This wheel turns a toy drone's propeller shaft. Heights are measured down from the underside of the shaft's lower bush.

- Shaft: 2.0 mm steel, knurled where the wheel sits, ending at 5.2. The wheel should finish flush with that end, as this sets the play.
- Washer: 4 across, 0.3 thick, between wheel and bush. Leave 0.4 of end play. Rotor lift, up to 0.55 N, goes through it.
- Pinion: nylon, 13 teeth, module 0.3, 20°, shift +0.3, spanning 0.5 to 4.1, at 13.95 mm centres.
- Two screws: 7.2 mm either side of the axis, heads 2.7 across and reaching down to 0.9. They must go in and out with the wheel in place.

Peak torque is 7.8 mN m at 5,050 rpm, dry, with some dust. Mass counts, since it flies. Volume is 400,000 a year.

At 13.95 mm centres a 13-tooth pinion of module 0.3 needs 80 teeth here, with a shift of −0.3 to match. The outside diameter is 24.4 mm. Acetal moulds accurately and runs dry against nylon.

At peak the teeth carry 7.8 / 12 = 0.65 N. Over a 2.4 mm face that is roughly 2 MPa at the root, so strength doesn't govern and I can take plastic out. Inside the rim the web is only 0.9 mm thick.

Six holes of 4.8 mm lie on a 7.2 mm radius. Two of them line up with the mount's screws and pass both driver and head. The other four save mass, and bring a pair of holes over the screws at every sixth of a turn.

The hub is 4.6 mm across and 4.5 long, for grip on the knurl through a 1.98 mm bore. Pressed flush with the shaft's end, its upper face lies 0.7 below the bush: 0.3 for the washer and 0.4 of play.

CAD program (build123d, mm):

```python
"""Main gear. The underside of its teeth lies on z = 0; z points up, and the underside of the lower bush is at z = 3.9."""

from math import acos, copysign, cos, pi, radians, sin, tan
from build123d import *

DRAFT = 1.0
MODULE = 0.3
GEAR_TEETH = 80
SHIFT = 0.3
BACKLASH = 0.11
DEDENDUM = 1.5
GEAR_HOLES = (7.2, 4.8)  # radius and size; the mount's screws go in and out through them
MOUNT_Z = 49.5
BUSH_PROUD = 0.3
WASHER = (2.1, 4, 0.3)
END_PLAY = 0.4  # the gear is pressed flush with the shaft's lower end
WASHER_Z = MOUNT_Z - BUSH_PROUD - END_PLAY - WASHER[2]
SHAFT_D = 2
SHAFT_Z = 44
KNURL_PRESS = 0.02
GEAR_Z, GEAR_FACE, GEAR_HUB = 45.3, 2.4, 4.6


def lean(height, draft=DRAFT):
    return abs(height) * tan(radians(draft))


def peg(x, y, z0, z1, d, draft=DRAFT, plane=Plane.XY):
    """A round boss or core pin, d across at z0 and narrowing toward z1."""
    foot = Plane(plane.from_local_coords((x, y, z0)), x_dir=plane.x_dir, z_dir=plane.z_dir * copysign(1, z1 - z0))
    if not draft:
        return Solid.make_cylinder(d / 2, abs(z1 - z0), foot)
    return Solid.make_cone(d / 2, d / 2 - lean(z1 - z0, draft), abs(z1 - z0), foot)


def teeth(count, shift, start=0.0):
    """A sketch of involute teeth, 20 degrees; the first is centred on the angle start."""
    pitch = MODULE * count / 2
    base, root, tip = pitch * cos(radians(20)), pitch + MODULE * (shift - DEDENDUM), pitch + MODULE * (shift + 1)
    involute = lambda r: tan(acos(min(base / r, 1))) - acos(min(base / r, 1))
    half = lambda r: (MODULE * (pi / 2 + 2 * shift * tan(radians(20))) - BACKLASH / 2) / (2 * pitch) + involute(pitch) - involute(r)
    at = lambda r, k, side: (r * cos(a := radians(start) + 2 * pi * k / count + side * half(r)), r * sin(a))
    with BuildSketch() as outline:
        edges = []
        for k in range(count):
            edges += [Edge.make_three_point_arc(*[at(r, k, side) for r in (root, pitch, tip)]) for side in (-1, 1)]
            edges += [Edge.make_line(at(tip, k, -1), at(tip, k, 1)), Edge.make_line(at(root, k, 1), at(root, k + 1, -1))]
        add(Face(Wire(edges)))
    return outline.sketch


with BuildPart() as gear:
    extrude(teeth(GEAR_TEETH, -SHIFT), GEAR_FACE, dir=(0, 0, 1))
    add(peg(0, 0, GEAR_FACE, 0.9, 21, 3), mode=Mode.SUBTRACT)
    with PolarLocations(GEAR_HOLES[0], 6, 30):
        Cylinder(GEAR_HOLES[1] / 2, 3, mode=Mode.SUBTRACT)
    add([peg(0, 0, 0, WASHER_Z - GEAR_Z, GEAR_HUB), peg(0, 0, 0, SHAFT_Z - GEAR_Z, GEAR_HUB)])
    Cylinder((SHAFT_D - KNURL_PRESS) / 2, 12, mode=Mode.SUBTRACT)
    chamfer(gear.faces().sort_by(Axis.Z)[-1].inner_wires()[0].edges(), 0.3)

result = gear.part
```
